A holding brake is shut by springs and opened by a ring-shaped electromagnet. This is the moving part between the magnet and the friction disc.

- Magnet: 142 mm outside; pole faces from 50 to 88 mm and from 120 to 142 mm. It must pull well over 1,180 N across a 0.3 mm gap.
- Springs: twelve, 8 mm across, on a 76 mm circle, 98 N each.
- Friction lining on the other side: 90 to 118 mm across.
- Guides: three fixed 9 mm posts on a 131 mm circle, 120° apart. They take 21 N m, with at most 0.2° of play.
- A hub up to 46 mm across turns through the middle.
- Travel 0.3 mm along the axis, without sticking.

Yearly need: 6,000.

It is part of the magnet's circuit, so it is soft S235, blanked from 6 mm strip and ground on both faces to 5.8 mm. Flat faces matter with a gap of only 0.3 mm.

Thickness follows from flux. At the inner pole's edge the section is π × 88 × 5.8 = 1,600 mm². At 1.7 T that carries 2.7 mWb, enough for about 1,500 N.

The outside matches the magnet's 142 mm. The 54 mm bore clears the hub by 4 mm all round and still leaves metal under every spring.

Three slots, open to the rim, straddle the posts. They are 9.2 mm wide: 0.2 mm of play at a radius of 65.5 mm is 0.17°, and the plate still slides freely.

The part in OpenSCAD (millimetres):

```openscad
// Brake armature.

$fn = 192;

BRAKE_D = 142;
SPACER_PCD = 131;
GUIDE_W = 9.2;
ARMATURE_T = 5.8;
ARMATURE_BORE = 54;

SPACER_ANGLES = [90, 210, 330];

// Slot along x, centred on the origin
module slot(separation, width) {
    hull()
        for (x = [-separation / 2, separation / 2])
            translate([x, 0])
                circle(d = width);
}

module armature() {
    linear_extrude(height = ARMATURE_T)
        difference() {
            circle(d = BRAKE_D);
            circle(d = ARMATURE_BORE);
            for (a = SPACER_ANGLES)
                rotate(a)
                    translate([SPACER_PCD / 2 + GUIDE_W / 2, 0])
                        slot(GUIDE_W, GUIDE_W);
        }
}

armature();
```
